- 50,000 a year, one for each toy quadcopter. It closes the battery bay in the tail and is opened by hand, without tools.
- Datum, mm: ground z 0, craft's middle x = y = 0, tail toward +y.
- Opening: 27.4 wide, z 32.6 to 50.9, in a tail face at y 32.
- Hinge line: y 28.2, z 56.9. Half-round cradles 2.0 wide lie at x ±11.4 to ±12.5, capped from above. The gap between the caps is 20.4.
- Latch on the body: a sprung tongue 12 wide, its barb's front face at y 38.15 and its tip at z 33.7.
- Battery: 25 wide, z 35 to 43.5, end at y 34, pushed rearward by foam. Its leads leave at mid-height and fold behind it as far as y 37.
- Must swing 90° to let the battery out.

The hinge line lies ahead of and above the opening, so the door is a shallow tray with a hood that reaches forward to it. It is moulded in ABS, 1 mm thick in the tray and about 1.9 mm in the hood, and drawn rearward.

- The hood is 20.0 mm wide and fits between the caps. Pegs of 1.8 mm stick out to x ±12.6 and turn in the 2.0 mm cradles. Moulded on, they save a pin.
- The tray's back stands at y 38, which leaves the folded leads their room up to y 37.
- The lower rear edge is rounded, but squared off over the middle 12 mm. The latch's barb needs a flat face to hold, and a rounded edge would ride over it.
- Two ribs, 10 mm wide, reach forward to the battery's end and hold it against its foam. The 4.5 mm between them leaves the leads free.
- A shallow recess on top takes the thumb.

The model, in CadQuery:

```python
"""Battery door."""

import math
import cadquery as cq

WALL = 1.0
DRAFT, FINE_DRAFT = 1.0, 0.7
TAIL = 32
BELLY = 31.6
FLOOR = BELLY + WALL
NOTCH_HALF = 10.2
HINGE_Y, HINGE_Z, PEG, PEG_END = 28.2, 56.9, 1.8, 12.6
DOOR_OUTLINE = [(14.8, FLOOR + 0.3), (15, 50), (8, HINGE_Z + PEG / 2 - 0.3)]       # its lower part
DOOR_RIM = TAIL + 0.15
DOOR_BACK = 38
LATCH_HALF = 6
CELL_THICK = 8.5
CELL_BACK = 34
CELL_Z = 35


def tan(degrees):
    return math.tan(math.radians(degrees))


def inset(points, depths):
    """An anticlockwise polygon with each side moved inward by its own depth."""
    sides = []
    for a, b, depth in zip(points, points[1:] + points[:1], depths):
        n = cq.Vector(a[1] - b[1], b[0] - a[0]).normalized()
        sides.append((n.x, n.y, n.x * a[0] + n.y * a[1] + depth))
    return [((c * e - f * b) / (a * e - d * b), (a * f - d * c) / (a * e - d * b)) for (a, b, c), (d, e, f) in zip(sides[-1:] + sides, sides)]


def outline(corners, radii, depth=0.0):
    """A closed wire through the corners, each rounded by its radius less the depth."""
    corners, spans = [cq.Vector(*c) for c in corners], []
    for a, b, c, r in zip(corners[-1:] + corners, corners, corners[1:] + corners[:1], radii):
        u, v = (a - b).normalized(), (c - b).normalized()
        half, r = u.getAngle(v) / 2, r and max(r - depth, 0.3)
        spans.append((b + u * (r / math.tan(half)), b + (u + v).normalized() * (r / math.sin(half) - r), b + v * (r / math.tan(half))) if r else (b,))
    edges = []
    for span, after in zip(spans, spans[1:] + spans[:1]):
        edges += [cq.Edge.makeThreePointArc(*span)] if len(span) > 1 else []
        edges.append(cq.Edge.makeLine(span[-1], after[0]))
    return cq.Wire.assembleEdges(edges)


def both_sides(half):
    """A symmetric outline from its half at x > 0."""
    return half + [(-x, y) for x, y in reversed(half) if x]


def door_body(depth):
    points, wires = both_sides(DOOR_OUTLINE), []
    for y in (DOOR_RIM - 0.3 * depth, DOOR_BACK - depth):
        side, top, bottom = (depth + (y - DOOR_RIM) * tan(a) for a in (8, 7, FINE_DRAFT))
        wires.append(outline([(x, y, z) for x, z in inset(points, [side, side, top + depth * 0.75, side, side, bottom])], [2.6, 5, 2.6, 2.6, 5, 2.6], depth))
    body = cq.Workplane(obj=cq.Solid.makeLoft(wires, True))
    return body.faces(">Y").edges().fillet(1.4 - depth)


def door_hood(ends, deep):
    """The door's top, which reaches forward between the caps to the pegs."""
    wires = []
    for y in ends:
        fall = (y - HINGE_Y) * tan(1) + max(y - DOOR_RIM, 0) * tan(6)
        half = NOTCH_HALF - 0.2 - 1.5 * fall
        wires.append(outline([(x, y, HINGE_Z + z - fall) for x, z in both_sides([(half, -deep), (half, PEG / 2 + 0.04)])], [0, 0.8, 0.8, 0]))
    return cq.Solid.makeLoft(wires, True)


def make_battery_door():
    top, sill = HINGE_Z + PEG / 2, DOOR_OUTLINE[0][1]
    hood = cq.Workplane().newObject([
        door_hood((HINGE_Y, DOOR_RIM), PEG / 2 + 0.04),
        door_hood((DOOR_RIM, DOOR_BACK - 0.6), 3.5),
    ])
    # a square edge for the latch
    latch_edge = (
        cq.Workplane("ZX", origin=(0, DOOR_BACK - 1.6, 0))
        .center(sill + (2 + 0.07) / 2, 0)
        .rect(2 - 0.07, 2 * LATCH_HALF)
        .extrude(1.6, taper=DRAFT)
    )
    # the pegs
    pegs = cq.Workplane("YZ", origin=(-PEG_END, HINGE_Y, HINGE_Z)).circle(PEG / 2).extrude(2 * PEG_END)
    # Two ribs, over and under its lead, keep the battery against its foam
    ribs = (
        cq.Workplane("XZ", origin=(0, DOOR_BACK - WALL / 2, 0))
        .pushPoints([(0, z + 1.1 / 2) for z in (CELL_Z + 0.5, CELL_Z + CELL_THICK - 2.4)])
        .rect(10, 1.1)
        .extrude(DOOR_BACK - WALL / 2 - CELL_BACK - 0.05, taper=DRAFT)
    )
    # The thumb recess on top
    recess = (
        cq.Workplane("YZ", origin=(-4, 0, 0))
        .polyline([(DOOR_RIM + 1.6, top - 0.55), (DOOR_BACK, top - 0.62), (DOOR_BACK, top + 1), (DOOR_RIM + 1.6, top + 1)])
        .close()
        .extrude(8)
    )
    return (
        door_body(0)
        .union(hood)
        .union(latch_edge)
        .cut(door_body(WALL))
        .union(pegs)
        .union(ribs)
        .cut(recess)
    )


result = make_battery_door()
```
